A two-wheeled classroom robot rests its tail on this part and slides along on it at about 0.5 m/s, over tables, vinyl and wooden floors with dust and hair.

From the mounting face, z = 0, the floor is 17.5 mm below. The seat is a flat circle 12 mm across. A 2.9 mm tapping screw comes down through its centre and reaches 7.0 mm into the part. The same part also hangs under the nose from a higher seat, 5 mm clear of the floor, to catch the robot when it nods.

It carries 2.3 N in normal running and up to 14 N when someone leans on the tail. The robot turns on the spot, so the part slides in every direction. Yearly need: 10,000, two for each robot.

Sliding in every direction through dust calls for a round nose and no moving parts. Acetal slides easily, wears slowly and takes a tapping screw, and 10,000 a year justifies a mould.

The shape is a bullet 17.5 long. It is 10.4 across at the seat and narrows by 1.4° of draft to a half-ball of 4.9 radius, so the mould pulls it straight off.

The screw hole is 2.4 at the top and opens to 3.2 at the mouth as a lead-in. It goes 14 deep, twice what the screw needs, because the extra coring keeps the wall near 4 instead of leaving a thick lump to sink. That leaves 3.5 of solid acetal at the tip to wear away.

The small nose slides well on flat floors, but a sharp step of a few millimetres will stop it.

The model, in build123d:

```python
"""Skid. A bullet that hangs from z = 0."""

import math
from build123d import *

DRAFT, CORE_DRAFT = 1, 0.5
DECK_Z = 25
DECK_T = 2.5
M3_HOLE = 3.2
PILOT_D, PILOT_LEAD = 2.4, 0.6  # for the 2.9 tapping screws, at the mouth
SKID_D, SKID_LIFT = 10.4, 5  # it runs on the rear skid; the front one only catches a nod, and clears a 5 mm edge or a 7 degree ramp
SKID_L, SKID_TIP = DECK_Z - DECK_T - SKID_LIFT, 3.5


def lean(height, degrees=DRAFT):
    return height * math.tan(math.radians(degrees))


nose, floor = SKID_D / 2 - lean(SKID_L), SKID_TIP - SKID_L
with BuildPart() as skid:
    with BuildSketch(Plane.XZ):
        with BuildLine():
            Polyline((0, -SKID_L), (0, floor), (PILOT_D / 2 + lean(floor, CORE_DRAFT), floor), (PILOT_D / 2, -PILOT_LEAD), (M3_HOLE / 2, 0), (SKID_D / 2, 0), (nose, nose - SKID_L))
            CenterArc((0, nose - SKID_L), nose, -90, 90)
        make_face()
    revolve(axis=Axis.Z)

result = skid.part
```
